- Purpose: stop an M12 bolt from working loose. One bolt at each end holds a steering cylinder's piston rod in its support arm.
- Bolt: hexagon head, 18 mm across flats and 7.5 mm high, tightened to 50 Nm against this part.
- Arm: flat aluminium face. A blind hole, 5 mm in diameter and 4.5 mm deep, lies 14.9 mm from the bolt's axis, towards the arm's body. The opposite side of the eye is open.
- Loads: the steering load reverses whenever the boat is steered the other way, and the motor adds vibration.
- A dealer undoes the bolt to renew seals, with hand tools only.
- Salt spray.
- We use 4,000 a year.

The washer has to tie the bolt's head to the arm, and a dealer must be able to lock and free it by hand. It is laser cut from 0.91 mm 316 sheet, which is soft enough to fold with hand tools and stands salt spray.

A 4 mm wide tang is bent down into the arm's blind hole. It reaches 4 mm deep, just short of the bottom, and keeps the washer from turning.

Three 7 mm tabs stand 80° apart, and one of them folds up against a flat of the head. The flats are 9 mm from the axis but the ring's edge is at 12 mm, so a tab bent at the edge would stand 3 mm away. Slits beside each tab let the bend start at 8.5 mm. The middle tab points straight away from the arm's body. The outer two point to the sides, still 10° away from the body, so a tool reaches all three. They come bent up by 15°, and after tightening the fitter bends home the one that best faces a flat.

The tabs are 80° apart because the head stops anywhere at 50 Nm. Two tabs 60° apart, like the flats, could both be 30° out and face corners, where they hold nothing. Turning the bolt on to the next flat could take almost 60°, or 0.29 mm of thread, which would stretch so short a bolt past yield. Against flats 60° apart, three tabs 80° apart are staggered by 20°, so one is always within 10° of a flat. Even 10° out, that tab reaches only 5.1 mm from the flat's middle, and the corner is at 5.2 mm. The fitter folds it flush, with a slight twist where needed.

The model, in FreeCAD:

```python
"""Tab washer."""

import math

import FreeCAD as App
import Part
from FreeCAD import Vector

TAB_T, TAB_RING, TAB_HOLE, TAB_BEND_R = 0.91, 24, 12.5, 0.95
TAB_ROOT, TAB_W, TAB_SLIT = 8.5, 7, 1.2  # the ring is slit beside each tab, so that it folds up on a flat of the bolt's head
TABS = [(bearing, TAB_ROOT, TAB_W, 10.5, 15) for bearing in (-170, -90, -10)]  # bearing, root, width, leg, bend; one is always within 10 degrees of a flat, and the fitter bends it home
TANG = (90, 13.5, 4, 3, -90)  # keyed into the arm

Z_AXIS = Vector(0, 0, 1)


def tab_ring():
    ring = Part.makeCylinder(TAB_RING / 2, TAB_T)
    gap = TAB_W + 2 * TAB_SLIT
    for tab in TABS:
        notch = Part.makeBox(TAB_RING, gap, TAB_T + 2, Vector(TAB_ROOT - 0.5, -gap / 2, -1))
        ring = ring.cut(notch.rotated(Vector(), Z_AXIS, tab[0]))
    return ring


def bent_tab(start, width, leg, bend):
    side = math.copysign(1, bend)  # 1 folds up, -1 folds down
    inner, outer = TAB_BEND_R, TAB_BEND_R + TAB_T
    centre = Vector(start, -width / 2, TAB_T / 2 + side * (TAB_BEND_R + TAB_T / 2))

    def knee(radius, turn):
        a = math.radians(abs(turn))
        return centre + Vector(radius * math.sin(a), 0, -side * radius * math.cos(a))

    back = Vector(TAB_ROOT - 1 - start, 0, 0)
    along = Vector(math.cos(math.radians(bend)), 0, math.sin(math.radians(bend))) * leg
    root = Part.makePolygon([knee(outer, 0), knee(outer, 0) + back, knee(inner, 0) + back, knee(inner, 0)])
    inside = Part.Arc(knee(inner, 0), knee(inner, bend / 2), knee(inner, bend)).toShape()
    tip = Part.makePolygon([knee(inner, bend), knee(inner, bend) + along, knee(outer, bend) + along, knee(outer, bend)])
    outside = Part.Arc(knee(outer, bend), knee(outer, bend / 2), knee(outer, 0)).toShape()
    profile = Part.Face(Part.Wire([root, inside, tip, outside]))
    return profile.extrude(Vector(0, width, 0))


washer = tab_ring().cut(Part.makeCylinder(TAB_HOLE / 2, TAB_T + 2, Vector(0, 0, -1)))
for bearing, start, width, leg, bend in TABS + [TANG]:
    washer = washer.fuse(bent_tab(start, width, leg, bend).rotated(Vector(), Z_AXIS, bearing))

result = washer.removeSplitter()
Part.show(result)
```
